In a robot's outer arm, the plate that holds the lift's screw nut must be propped on one side, 156 mm above the floor of the carrier beneath it. Measured from the nut's axis, the prop stands 40 mm along the arm and 52 mm to the side, where the carrier's wall begins at 60 mm; the nut's flange, 103 mm across, hangs beside it. An M6 screw enters from below by 10 mm and another from above by 12 mm, the pull or push is about 1.9 kN at the lift's peak thrust, and one is needed in each of 25 robots a year.

A plain round bar does this job. I turn it from stainless steel 303, 14 mm in diameter and 156 mm long, with an M6 thread in each end and a small chamfer at both rims.

The diameter comes from the room. The wall is 8 mm from the post's axis, so a 7 mm radius leaves 1 mm. On the other side the nut's flange stays 7 mm away.

Stiffness matters more than strength, because a tilted nut would bind on its shaft. Under 1.9 kN the bar stretches by 1,900 x 156 / (193,000 x 154) = 0.01 mm. The M6 screws are the weakest section, at 1,900 / 20.1 = 95 MPa. Both ends are faced square, since they set the plate's height.

The model, in FreeCAD:

```python
"""Post, from its foot on the carrier's floor, z upward; the origin is on its own axis, not on the nut's."""

import math
import FreeCAD as App
import Part
from FreeCAD import Vector

PITCH = {3: 0.5, 4: 0.7, 5: 0.8, 6: 1, 8: 1.25, 10: 1.5, 16: 1.5}
TAP_DRILL = {3: 2.5, 4: 3.3, 5: 4.2, 6: 5, 8: 6.8, 10: 8.5, 16: 14.5}
DRILL_POINT = 140
LEAD_IN = 0.5
CARRIER_Z = 465
BAND_FLOOR = 10
NUT_PLATE_Z = 631
POST_D, POST_L = 14, NUT_PLATE_Z - CARRIER_Z - BAND_FLOOR
UP = Vector(0, 0, 1)
DOWN = Vector(0, 0, -1)


def point_of(d):
    return d / 2 / math.tan(math.radians(DRILL_POINT / 2))


def tap(shape, way, mouth, size, grip):
    """A blind thread for a screw that enters by grip."""
    thread, drilled, core = grip + 2 * PITCH[size], grip + 4 * PITCH[size], TAP_DRILL[size]
    inward = way * -1
    shape = shape.cut(Part.makeCylinder(size / 2, thread, mouth, inward))
    shape = shape.cut(Part.makeCylinder(core / 2, drilled, mouth, inward))
    return shape.cut(Part.makeCone(core / 2, 0, point_of(core), mouth + inward * drilled, inward))


post = Part.makeCylinder(POST_D / 2, POST_L)
post = post.makeChamfer(LEAD_IN, [e for e in post.Edges if isinstance(e.Curve, Part.Circle)])
post = tap(post, DOWN, Vector(0, 0, 0), 6, 12)
post = tap(post, UP, Vector(0, 0, POST_L), 6, 12)

result = post
Part.show(result)
```
